A terminal must lie still while a punch cuts it from its strip. Design the sprung hold-down that rides in a crimping applicator's ram and does this 120 times a minute. Dimensions in mm, up from the strip floor at the bottom of the stroke:
- Ram pocket: 15.08 wide, 3.54 deep, top 55 up; its front is level with the conductor barrel's rear end.
- Sleeve: 7.96 diameter, crossing the pocket 33 up; the hold-down hangs on it.
- Terminal neck: 1.8 wide, 0.56 high, on a rest 4.8 wide, level with the floor.
- Strand ends: up to 1.4 behind the barrel.
- Spring: 3.3 diameter, 19.5 free, 0.89 N/mm, pushing down from the sleeve.
- Crimper in front: its own spring lies open at the back, up to 47 up.

The punch meets the link 1.6 before the bottom, and the ram may overrun by 0.6. Yearly need: 600.

Timing comes first. The nose lands 3.5 mm before the bottom of the stroke, 1.9 mm ahead of the punch. With 0.6 mm of overrun the ram then moves 4.1 mm past it, so the slot round the sleeve allows 4.5 mm.

The nose has a notch 2.2 mm wide and 0.6 mm deep. Its two feet stand on the rest while the notch clears the neck by 0.2 mm a side and 0.04 mm above, so the terminal is trapped but not squeezed. The nose's front is set back 1.4 mm for the strand ends.

The spring stands in a 3.5 mm wide window below the slot. It shortens from 16 to 12.5 mm and pushes with 3.1 to 6.2 N (0.89 × 3.5 and × 7). The body reaches 14.3 mm above the sleeve's axis and so shuts in the crimper's spring.

D2 plate, hardened, ground to 3.5 mm and wire-cut, withstands the repeated landing and sliding.

CAD program (OpenSCAD, mm):

```openscad
// Hold-down. Hangs on the sleeve; its notched nose traps the terminal before the punch cuts, and its front shuts in the crimper's spring.
// Heights count from the press bed, 37 below the strip floor. Drawn as it hangs with the ram at the bottom of its stroke, so the nose lies 3.5 below that floor.

$fn = 96;

FIT = 0.04;
STOCK = 0.3;
WAIST = 1.8;
WAIST_R = 2;
WAIST_H = WAIST_R - sqrt(pow(WAIST_R - STOCK, 2) - pow(WAIST / 2, 2));
THICK = 3.5;
SCREW_Z = 70;
SLEEVE_D = 8;
BLADE_SPRING = 10;
HOLD_SPRING = 16;
HOLD_W = 15;
HOLD_LEAD = 3.5;  // it lands this far before shut height
HOLD_TRAVEL = 4.5;
BRUSH = [1.4, 4];  // leaves room for the strands' ends
STRIP_Z = 37;
eps = 0.01;

half = HOLD_W / 2;
nose = STRIP_Z - HOLD_LEAD;
notch = WAIST / 2 + 0.2;

function unit(v) = v / norm(v);

// The points of a square corner p between its neighbours a and b, rounded by r.
function corner(a, p, b, r) =
    r == 0 ? [p] :
    let (u = unit(a - p), v = unit(b - p), n = $fn / 4)
    [for (i = [0:n]) p + r * (u * (1 - sin(90 * i / n)) + v * (1 - cos(90 * i / n)))];

function xy(c) = [c[0], c[1]];

function mirrored(pts) =
    concat(pts, [for (i = [len(pts) - 1:-1:0]) [-pts[i][0], pts[i][1], pts[i][2]]]);

// A polygon with square corners; the third number rounds that corner.
module outline(pts) {
    n = len(pts);
    polygon([for (i = [0:n - 1])
        each corner(xy(pts[(i + n - 1) % n]), xy(pts[i]), xy(pts[(i + 1) % n]), pts[i][2])]);
}

module profile() {
    difference() {
        outline(mirrored([
            [notch, nose + WAIST_H + FIT, 0.15],
            [notch, nose, 0],
            [2.3, nose, 0.3],
            [2.3, nose + 7, 1.5],
            [half, nose + 7, 0.5],
            [half, SCREW_Z + SLEEVE_D / 2 + BLADE_SPRING + 0.3, 2]
        ]));
        // slot for the sleeve
        hull()
            for (z = [-HOLD_TRAVEL, 0])
                translate([0, SCREW_Z - 0.1 + z])
                    circle(d = SLEEVE_D + 0.2);
        // window for the spring
        translate([-3.5 / 2, SCREW_Z - SLEEVE_D / 2 - HOLD_SPRING])
            square([3.5, SLEEVE_D / 2 + HOLD_SPRING]);
    }
}

difference() {
    translate([0, THICK, 0])
        rotate([90, 0, 0])
            linear_extrude(THICK)
                profile();
    // room for the strands' ends
    translate([-half, 0, 0])
        rotate([90, 0, 90])
            linear_extrude(2 * half)
                outline([
                    [-eps, nose - eps, 0],
                    [BRUSH[0], nose - eps, 0],
                    [BRUSH[0], nose + BRUSH[1], 1],
                    [-eps, nose + BRUSH[1], 0]
                ]);
}
```
